**Background.** On the front of a carton conveyor, an air-driven stop and a photocell need a mount that lets a fitter set them along the belt.

**Requirements**, measured from the mount's left end:
- The conveyor side is a 3 mm sheet with two M8 bolts at 60 and 330 mm, on one horizontal line.
- The stop's bracket is flat, with two M8 screws at 227 and 291 mm. The photocell's bracket has one M8 screw at 371 mm. All three screws lie on the same line as the bolts, on the opposite side.
- The stop must be able to move at least 100 mm to the left without drilling.
- Queued cartons push the stop along the belt with 130 N, acting 134 mm above the screw line.
- Damp hall, occasional wiping.
- Needed: 40 a year.

Adjustment without drilling calls for a continuous groove, so this is a length of standard slotted aluminium profile, 50 × 50 mm, sawn to 390 mm. It needs no machining, and anodising suits the damp.

The profile has a groove in each side. The rear one takes slot nuts for the bolts through the conveyor side, and the front one takes the nuts for both brackets. Neither set gets in the other's way, and the stop can slide past the mounting bolts.

The push of 130 N at 134 mm makes 17 N m. Over the bracket's two screws, 64 mm apart, that is about 270 N each, which the tightened M8 screws hold by friction.

The length leaves 19 mm beyond the photocell's screw, so its 22 mm nut sits fully inside the groove.

The part in build123d (millimetres):

```python
"""Gate rail."""

from build123d import *

T_SLOT = [(25, -25), (25, -4.2), (21, -4.2), (21, -9), (16, -9), (11, -4.5), (11, 4.5), (16, 9), (21, 9), (21, 4.2), (25, 4.2)]  # one side, slot 8
QUARTERS = ((1, 0), (0, 1), (-1, 0), (0, -1))
SLOT_SECTION = [(x * c - y * s, x * s + y * c) for c, s in QUARTERS for x, y in T_SLOT]
SLOT_HOLLOWS = [[(7, -7), (7, 7), (-7, 7), (-7, -7)], *([(x * c - y * s, x * s + y * c) for x, y in ((13, 13), (22, 13), (22, 22), (13, 22))] for c, s in QUARTERS)]
STOP_RAILS = ((-880, 390), (438, 530))  # left end, length
CUT = Mode.SUBTRACT


def outline(points):
    """A sketch through corners (x, y) or (x, y, radius)."""
    corners = [p[:2] for p in points]
    if sum(a[0] * b[1] - a[1] * b[0] for a, b in zip(corners, corners[1:] + corners[:1])) < 0:
        corners.reverse()
    with BuildSketch(mode=Mode.PRIVATE) as sketch:
        Polygon(*corners, align=None)
        for x, y, radius in (p for p in points if len(p) == 3):
            fillet(sketch.vertices().sort_by_distance((x, y, 0))[0], radius)
    return sketch.sketch


length = STOP_RAILS[0][1]

with BuildPart() as part:
    extrude(outline(SLOT_SECTION), length)
    for hollow in SLOT_HOLLOWS:
        extrude(outline(hollow), length, mode=CUT)

result = part.part
```
